A small motor drives a 31-tooth face gear at right angles, and this is the gear on the motor's shaft. The shaft is 2 mm, with a 2.02 mm knurl from 4 to 8.8 mm in front of the motor's face, and ends at 9 mm. The face gear's axis crosses the motor's axis 16 mm in front of that face. Its teeth occupy radii 8 to 9 mm, have 60 degree V gaps with a normal pitch of 1.475 mm, and their tips lie 1.9 mm from the motor's axis.

On the opposite side another gear's face passes 3.3 mm from the axis. The reduction should be near 3.4 to 1. Speed is 12,000 rpm and the torque at most 1.5 mN m, greased. We use ten a year.

Nine teeth against 31 give 3.44 to 1. The face gear's 1.475 mm normal pitch calls for module 0.5 at 20 degrees, whose base pitch is 1.476 mm.

So few teeth leave little metal over a 2 mm bore. Shifting the profile outward by 0.3 module raises the wall under the teeth from 0.63 to 0.78 mm. The root is then 1.78 mm from the axis, 0.12 mm clear of the face gear's tips. The tip radius is 2.9 mm, 0.4 mm clear of the gear on the other side.

The pinion is 5 mm long and ends flush with the shaft, so it spans 7 to 12 mm from the face gear's axis and covers all its teeth. It is brass, hobbed on its reamed bore so that the teeth run true at 12,000 rpm. A chamfer at one end starts it on the knurl.

CAD program (CadQuery, mm):

```python
"""Motor pinion. z = 0 is its chamfered end, which faces the motor, 4 mm in front of the motor's face; z runs toward the shaft's tip."""

from math import acos, cos, pi, radians, sin, tan
import cadquery as cq

MOUTH = 0.2
MODULE, PRESSURE_ANGLE, SHIFT, MOTOR_BACKLASH = 0.5, 20, 0.3, 0.02
MOTOR_TEETH = 9
MOTOR_PINION_L = 5
MOTOR_SHAFT_D = 2


def tip_radius(teeth, shift):
    return MODULE * (teeth / 2 + 1 + shift)


def gear_outline(teeth, shift, backlash):
    """Involute teeth, the first one on +x."""
    alpha, pitch = radians(PRESSURE_ANGLE), MODULE * teeth / 2
    base, tip, root = pitch * cos(alpha), tip_radius(teeth, shift), pitch - MODULE * (1.25 - shift)
    involute = lambda a: tan(a) - a
    half = lambda r: (MODULE * (pi / 2 + 2 * shift * tan(alpha)) - backlash) / (2 * pitch) + involute(alpha) - involute(acos(min(base / r, 1)))
    at = lambda r, a: (r * cos(a), r * sin(a))
    foot = max(base, root)
    flank = (foot + tip) / 2
    outline = cq.Workplane("XY").moveTo(*at(root, -half(root)))
    for k in range(teeth):
        middle, gap = 2 * pi * k / teeth, pi / teeth
        if foot > root:
            outline = outline.lineTo(*at(foot, middle - half(foot)))
        outline = (
            outline
            .threePointArc(at(flank, middle - half(flank)), at(tip, middle - half(tip)))
            .threePointArc(at(tip, middle), at(tip, middle + half(tip)))
            .threePointArc(at(flank, middle + half(flank)), at(foot, middle + half(foot)))
        )
        if foot > root:
            outline = outline.lineTo(*at(root, middle + half(root)))
        outline = outline.threePointArc(at(root, middle + gap), at(root, middle + 2 * gap - half(root)))
    return outline.close()


result = (
    gear_outline(MOTOR_TEETH, SHIFT, MOTOR_BACKLASH)
    .extrude(MOTOR_PINION_L)
    # A through hole on the z axis, with a lead-in on the face below
    .faces("<Z").workplane(origin=(0, 0, 0))
    .cskHole(MOTOR_SHAFT_D, MOTOR_SHAFT_D + 2 * MOUTH, 90)
)
```
